This piece closes the tail of a blade crawler below and behind, and carries its battery. Twelve a year.

Datum: the floor's underside, the back wall's outer face and the mid-plane. Give x forward, y to the right and z up.

- Side walls: inner faces at y = ±107. The lid's underside is at z = 130. Other equipment starts at x = 212.
- Battery frames: M4 screws from below at x = 30 and 170, y = ±98.
- Battery rails: 4.2 mm tapping screws from below at x = 52.5 and 181.5, y = ±55.
- Battery lock: an M6 hand screw comes up at x = 69, y = −68 and needs its thread here.
- Aerial: M6 stud at x = 113, y = −40. Its 3 mm lead comes in between the back wall and the lid.
- Reserve pack, inside the back: M4 screws at y = −7 and 57, z = 50, with a 12 mm cable gland between them at y = 25.

The battery weighs 3.3 kg, and landings reach 3 g. Rain gets in and must get out.

Floor and back wall are one sheet with a single bend, laser-cut from 2 mm 5052-H32, which folds without cracking, and powder coated. One bend leaves no seam at the rear lower edge.

The sheet is 213 mm wide, 0.5 mm clear of each side wall. The floor runs 193 mm forward, far enough to take the front rail screws. The back wall rises to z = 122 and stops 8 mm short of the lid.

A 3 g landing puts 3.3 × 9.81 × 3 = 97 N on the rails, or 24 N at each of four screws. These sit 43 mm inside the frame screws. The narrowest strip that carries a rail, 24 mm beside the first drain less a 4.5 mm hole, then bends at 24.3 × 43 / 13 mm³ = 80 MPa, so 2 mm is enough.

Two millimetres is too thin for a hand screw's thread, so an 8.7 mm hole takes a clinch nut M6. Three slots of 26 × 102 mm drain the floor. The M4 holes are 4.5 mm and the gland's is 13 mm.

The part in build123d (millimetres):

```python
"""Rear housing.

Here x runs rearward, and the back wall's outer face is at x = 1345. The solid's y and z are the brief's;
TOP, TAIL_FLOOR and the z in RESERVE_AT are heights from 90 below the floor's underside.
"""

from build123d import *

CLEAR = {3: 3.4, 4: 4.5, 5: 5.5, 6: 6.6, 8: 9}                      # ISO 273 clearance holes
CLINCH_HOLE = {4: 5.4, 5: 6.4, 6: 8.7}
THIN = 2
SHEET = 3
HALF = 110
INNER = HALF - SHEET
TOP = 220
TAIL = 1345
TAIL_FLOOR = 90
BAY_T = 18
PACK_X = 1228
PACK_W = 140
FLOOR_SCREWS = (1175, 1315)
KNOB = (1276, -68)
RAIL_SCREW = (PACK_W / 2 - 5.5, 55)
RESERVE_AT, RESERVE_SCREWS, RESERVE_LEAD = (25, 140), (-32, 32), 12 # inside the back wall (y, z)
STUB = (1232, -40)
X = Vector(1, 0, 0)
UP = (Align.CENTER, Align.CENTER, Align.MIN)
CUT = Mode.SUBTRACT


def outline(points, radius=0):
    """A closed outline; a third number is that corner's radius."""
    with BuildSketch() as sketch:
        Polygon(*[p[:2] for p in points], align=None)
        for p in points:
            if r := p[2] if len(p) > 2 else radius:
                fillet(sketch.vertices().sort_by_distance((*p[:2], 0))[0], r)
    return sketch.sketch


def frame_of(x0, x1, y0, y1, radius=0):
    return outline([(x0, y0), (x1, y0), (x1, y1), (x0, y1)], radius)


def slab(sketch, thickness, start=0, on=Plane.XY, mode=Mode.ADD):
    extrude(on.offset(start) * sketch, thickness, dir=on.z_dir, mode=mode)


def window(sketch, on=Plane.XY):
    slab(sketch, 600, -300, on, CUT)


def rod(d, z0, z1, at=((0, 0),), mode=Mode.ADD):
    with Locations(*[(x, y, z0) for x, y in at]):
        Cylinder(d / 2, z1 - z0, align=UP, mode=mode)


def holes(d, points):
    """Through holes along z."""
    rod(d, -300, 400, points, CUT)


def drill(d, depth, points, way, mode=CUT):
    with Locations(*[Plane(p, z_dir=way).location for p in points]):
        Cylinder(d / 2, depth, align=UP, mode=mode)


def fold(a, b, t, z0, up, shape, on=Plane.XY):
    """A square bend of inside radius t on the edge a-b of a web that lies left of it, from z0 to z0 + t.
    shape: the flange's depth, or its outline as (along the edge, from the web's outer face)."""
    start, end = (on.from_local_coords((*p, z0 + (2 * t if up > 0 else -t))) for p in (a, b))
    along, rise, length = (end - start).normalized(), on.z_dir * up, (end - start).length
    out = along.cross(on.z_dir)
    with BuildSketch() as bend:
        Circle(2 * t)
        Circle(t, mode=CUT)
        Rectangle(2 * t, 2 * t, align=(Align.MIN, Align.MAX), mode=Mode.INTERSECT)
    extrude(Plane(start, x_dir=out, z_dir=out.cross(rise)) * bend.sketch, length, dir=along)
    if not isinstance(shape, list):
        shape = [(0, 2 * t), (length, 2 * t), (length, shape, t), (0, shape, t)]
    extrude(Plane(start + out * t - rise * 2 * t, x_dir=along, z_dir=along.cross(rise)) * outline(shape), t, dir=out)


RAIL_SCREWS = [(PACK_X + side * RAIL_SCREW[0], end * RAIL_SCREW[1]) for side in (-1, 1) for end in (-1, 1)]

back = TAIL - 2 * THIN
with BuildPart() as part:
    slab(frame_of(1152, back, 0.5 - INNER, INNER - 0.5), THIN)
    tall = TOP - TAIL_FLOOR - 8
    fold((back, 0.5 - INNER), (back, INNER - 0.5), THIN, 0, 1, tall)
    holes(CLEAR[4], [(x, side * (INNER - BAY_T / 2)) for x in FLOOR_SCREWS for side in (-1, 1)] + RAIL_SCREWS)
    for x in (1176, 1215, 1254):                                # drains
        window(frame_of(x, x + 26, -22, 80, 10))
    holes(CLINCH_HOLE[6], [KNOB])
    holes(CLEAR[6], [STUB])
    y, z = RESERVE_AT
    drill(CLEAR[4], THIN, [(TAIL, y + dy, z - TAIL_FLOOR) for dy in RESERVE_SCREWS], -X)
    drill(RESERVE_LEAD + 1, THIN, [(TAIL, y, z - TAIL_FLOOR)], -X)

result = part.part
```
